In the stern thruster of an underwater vehicle, this piece holds the motor in the middle of its duct. Take the motor's front face as datum. The motor has a 38 mm flange, a 17 mm pilot 2 mm high, and two M3 threads 13 mm either side of the axis; its 5 mm lead leaves 13 mm off the axis, a quarter turn from the threads, with a 16 mm plug already on. A nose cone lies against the other side and shares the two screws. The duct offers four pockets at 90 degrees, 6.4 mm wide with floors at 41.2 mm radius, open to the front and ending 11.5 mm aft of the datum, and 2.2 mm tapping screws 7.5 mm aft of the datum. Beyond 32 mm radius the propeller's blades end 13 mm aft of it. Thrust is 45 N and peak torque 0.7 N m, in sea water; 40 are needed yearly.

The piece must carry thrust across the water flow and block little of it. Sintered PA12 makes the hub and raked arms in one, does not corrode, and needs no tool for 40 a year.

The hub is a ring 38 mm across and 8 mm thick, matching the motor's flange. Its 17.4 mm bore centres the pilot and also lets the 16 mm plug through. The lead is then laid aside into a 5.6 mm slot that opens into the bore.

Four round-edged arms, 7.6 mm along the flow and 4 mm across it, rake aft by 11.5 mm to reach the duct's screws. Raked at 43 degrees, an arm is only 5.6 mm deep square to its length. Between the duct's pocket and the start of the rake, each takes 11.25 N of thrust on a 20 mm lever: 225 N mm / 15.3 mm³ = 15 MPa. The peak torque adds 4.3 N sideways on 22.5 mm, measured along the arm: 96 N mm / 11.7 mm³ = 8 MPa. Together that is at most 23 MPa, half of the 45 MPa or so at which this nylon breaks.

The arms end in blocks 8 x 6 x 8.5 mm that drop into the pockets with 0.2 mm of play each side. Their 1.7 mm holes take the tapping screws.

CAD program (CadQuery, mm):

```python
"""Duct spider. X runs forward along the thruster's axis; the motor's front face, the brief's datum, lies at X = 64."""

import cadquery as cq

HUB_D = 38
BASE_FRONT = 64
PILOT_D = 17
SPIDER_FRONT = 72
CAP_SCREW_Y = 13
LEAD_Z = 13
LEAD_SLOT = 5.556
ARM_SCREW_X, ARM_SCREW_SEAT, ARM_TOP = 56.5, 43.2, 41


def lead_slot(start, end, to_z):
    """An open slot for a motor's lead, from its place to that height."""
    return (
        cq.Workplane("YZ", origin=(start, 0, (LEAD_Z + to_z) / 2))
        .slot2D(abs(to_z - LEAD_Z) + LEAD_SLOT, LEAD_SLOT, 90)
        .extrude(end - start)
    )


def motor_seat():
    """The ring that a motor is screwed to."""
    return (
        cq.Workplane("YZ", origin=(BASE_FRONT, 0, 0))
        .circle(HUB_D / 2)
        .circle((PILOT_D + 0.4) / 2)
        .pushPoints([(-CAP_SCREW_Y, 0), (CAP_SCREW_Y, 0)])
        .circle(3.4 / 2)
        .extrude(SPIDER_FRONT - BASE_FRONT)
    )


def fin():
    """A round-edged strut along Z, from the hub out and back to the arm's screw."""
    return (
        cq.Workplane("XY", origin=(68, 0, 17.5))
        .slot2D(7.6, 4)
        .workplane(offset=21 - 17.5)
        .slot2D(7.6, 4)
        .workplane(offset=33.5 - 21)
        .center(ARM_SCREW_X - 68, 0)
        .slot2D(7.6, 4)
        .loft(ruled=True)
    )


pad = cq.Workplane("XY", origin=(ARM_SCREW_X, 0, ARM_TOP - 8.5)).box(8, 6, 8.5, centered=(True, True, False))
arm_screw = cq.Workplane("XY", origin=(ARM_SCREW_X, 0, ARM_SCREW_SEAT)).circle(1.7 / 2).extrude(-10.2)
arm = fin().union(pad).cut(arm_screw)

spider = motor_seat()
for angle in range(0, 360, 90):
    spider = spider.union(arm.rotate((0, 0, 0), (1, 0, 0), angle))
spider = spider.cut(lead_slot(BASE_FRONT, SPIDER_FRONT, 0))  # the plug goes through the pilot's bore, and its lead is then laid aside

result = spider
```
